In a compressor's separator vessel, oily air enters sideways near the top and must lose most of its oil before it reaches a fine filter element. Design the part that keeps the incoming stream off the element and sends it round the wall first.

Heights are measured down from the underside of the vessel's top ring.

- Vessel: 290 mm bore, upright.
- Top ring: flat underside, 171 mm inside and 289.5 mm outside; the part hangs from it.
- Inlet: 44 mm bore, horizontal, 77 mm down, its axis 110 mm from the vessel's. Its tube ends 130 mm from the vessel's axis.
- Element: 170 mm in diameter, reaching 218 mm down.
- An oil outlet boss reaches in to 102 mm from the axis; its top is 287 mm down.
- Pressure is equal on both sides. Oil and air reach 110 °C.
- We build 300 vessels a year.

Without a baffle the jet's inner edge would pass only 110 - 22 - 85 = 3 mm from the element and wet it with oil. A plain cylinder round the element stops that. It is 220 mm outside, so the air enters a 35 mm gap along the vessel's wall, where it circles and throws its oil outward.

The air can only leave under the lower edge. At 270 mm long the cylinder reaches about 50 mm below the element, so the air must first go down and then turn up, which drops more oil. It also ends 17 mm above the oil outlet boss, which a longer one would soon hit. Inside, 23 mm remain round the element for the rising air.

With the same pressure on both faces, the wall carries little but its own 2.9 kg. I therefore roll it from 2 mm S235 sheet, which welds readily to the top ring. It needs no holes or flanges.

The part in FreeCAD (millimetres):

```python
"""Baffle. Its lower edge lies on z = 0, and its upper edge, at z = 270, meets the top ring's underside."""

import FreeCAD as App
import Part
from FreeCAD import Vector

BAFFLE_R, BAFFLE_T, BAFFLE_L = 110, 2, 270


def make_ring(inside, outside, length):
    """A plain tube that stands on z = 0, from its two diameters and its length."""
    ring = Part.makeCylinder(outside / 2, length)
    return ring.cut(Part.makeCylinder(inside / 2, length))


result = make_ring(2 * (BAFFLE_R - BAFFLE_T), 2 * BAFFLE_R, BAFFLE_L)
Part.show(result)
```
